A drive wheel's fixed axle sits in a hanger block, and this part has to keep it there and stop it turning. The motor reacts on the axle with up to 20 N m, in both directions.

Work from the axle's centre line. The axle is 17 mm in diameter, with a flat on its underside 7 mm below centre, 9.6 wide and as long as the block. The block is 36 long along the axle and 64 wide. Its underside lies 6.5 below centre, open over the flat, and has four M6 threads, 22 apart along the axle and 30 across it. A brake stands flush against the block's outboard end. The wheel's load goes upward into the block, away from this part. Dust and water reach it. The yearly need is 120.

The flat stands 0.5 mm proud of the block, so a plain plate drawn up by the four screws bears on the axle and never bottoms. It is laser cut from S235 to the block's own 36 × 64, so that it ends level with the brake's face, and plated against rust.

At 4 N m each M6 pulls about 4 / (0.2 × 0.006) = 3.3 kN, or 13.3 kN in all. To turn, the axle would have to lift the plate on the flat's edge: 13.3 kN × 4.8 mm = 64 N m, three times the motor's peak.

Thickness follows from the screws, which pull 15 mm each side of centre. The bending moment is about 84,000 N mm, and 36 × 8² / 6 = 384 mm³ gives 219 MPa. A 6 mm plate would see 390 and yield. Even at 8 mm there is little left, so 4 N m is a limit for the screws as well as a target.

The model, in build123d:

```python
"""Axle cap. x runs along the axle and z up; z = 0 is the plate's underside, 15 mm below the axle's centre line."""

import math
from build123d import *

def grid(dx, dy, x=0, y=0):
    return [(x + i * dx / 2, y + j * dy / 2) for i, j in ((-1, -1), (1, -1), (1, 1), (-1, 1))]


CLEAR = {3: 3.4, 4: 4.5, 5: 5.5, 6: 6.6, 8: 9}
BLOCK_L = 36
BLOCK_W = 64
CAP_BOLTS = (22, 30)
CAP_T = 8


def outline(corners, inset=0.0):
    """A face from anticlockwise corners (x, y) or (x, y, radius), set in by inset."""
    points = [Vector(c[0], c[1]) for c in corners]
    runs = []
    for k, p in enumerate(points):
        before, after = (p - points[k - 1]).normalized(), (points[(k + 1) % len(points)] - p).normalized()
        turn = math.atan2(before.cross(after).Z, before.dot(after))
        inward = Vector(-before.Y - after.Y, before.X + after.X).normalized()
        p = p + inward * (inset / math.cos(turn / 2))
        r = corners[k][2] - math.copysign(1, turn) * inset if len(corners[k]) > 2 else 0
        leg = r * abs(math.tan(turn / 2))
        runs.append((p - before * leg, p + inward * math.copysign(r / math.cos(turn / 2) - r, turn), p + after * leg) if r > 0 else (p, None, p))
    edges = []
    for k, (start, middle, end) in enumerate(runs):
        if (start - runs[k - 1][2]).length > 1e-6:
            edges.append(Edge.make_line(runs[k - 1][2], start))
        if middle:
            edges.append(Edge.make_three_point_arc(start, middle, end))
    return Face(Wire(edges))


def oblong(x0, x1, y0, y1, r=0):
    return [(x, y, r) if r else (x, y) for x, y in ((x0, y0), (x1, y0), (x1, y1), (x0, y1))]


def flat_plate(corners, t, *holes, windows=()):
    """A cut plate on z = 0; holes: (points, diameter)."""
    with BuildPart() as plate:
        with BuildSketch():
            add(outline(corners))
            for window in windows:
                add(outline(window), mode=Mode.SUBTRACT)
            for points, d in holes:
                with Locations(points):
                    Circle(d / 2, mode=Mode.SUBTRACT)
        extrude(amount=t)
    return plate.part


result = flat_plate(oblong(-BLOCK_L / 2, BLOCK_L / 2, -BLOCK_W / 2, BLOCK_W / 2, 4), CAP_T, (grid(*CAP_BOLTS), CLEAR[6]))
```
